- The foot of a small lander's leg. It meets bare rock or soil at up to 4.7 m/s, with the leg 30 degrees off plumb.
- Datum: lower face of the crush sleeve, z = 0, on the leg's axis.
- Sleeve: a ring 32 mm outside and 20.5 mm inside. It presses on the foot with 1.55 kN while it crushes.
- Through the sleeve runs a ram tube, 20 mm outside and 18 mm inside, which ends at z = 4 and must be joined to the foot. The joint has to pass through the sleeve's bore.
- The foot is at the far end of a leg that a small spring must swing out, so weight counts.
- Carbon dioxide at 460 °C.
- 24 a year.

Ground can meet the foot from any side, so its underside is a half ball of 16 mm radius, the same width as the sleeve. The ball's flat top is the sleeve's seat.

A 20 mm neck, 4 mm high, meets the end of the ram tube, so their seam can be dressed flush and the sleeve slides over it. Above the neck a shank of 17.9 mm enters the tube by 8 mm and centres it for welding.

A 14 mm bore, 22 mm deep, takes out about 15 g and leaves 38 g. It also thins the neck to 3 mm beside the tube's 1 mm wall, which makes the weld easier to heat evenly. Under the bore 6 mm of metal remains on the axis, and 3.8 mm at the bore's corner, close to where a leg 30 degrees off plumb strikes.

The whole form is round, so it is turned from titanium grade 2 bar.

The part in build123d (millimetres):

```python
"""Leg tip. The ram butts on its neck, and their seam is dressed flush"""

from build123d import *

LEG_D = 32
TIP_NECK, TIP_SHANK, TIP_BORE = 4, 8, (14, 22)
RAM_D = 20
RAM_T = 1

neck, shank, top = RAM_D / 2, RAM_D / 2 - RAM_T - 0.05, TIP_NECK + TIP_SHANK
bore, floor = TIP_BORE[0] / 2, top - TIP_BORE[1]
with BuildPart() as tip:
    with BuildSketch(Plane.XZ):
        with BuildLine():
            RadiusArc((0, -LEG_D / 2), (LEG_D / 2, 0), -LEG_D / 2)
            Polyline((LEG_D / 2, 0), (neck, 0), (neck, TIP_NECK), (shank, TIP_NECK), (shank, top - 1), (shank - 1, top), (bore, top), (bore, floor), (0, floor), (0, -LEG_D / 2))
        make_face()
    revolve()

result = tip.part
```
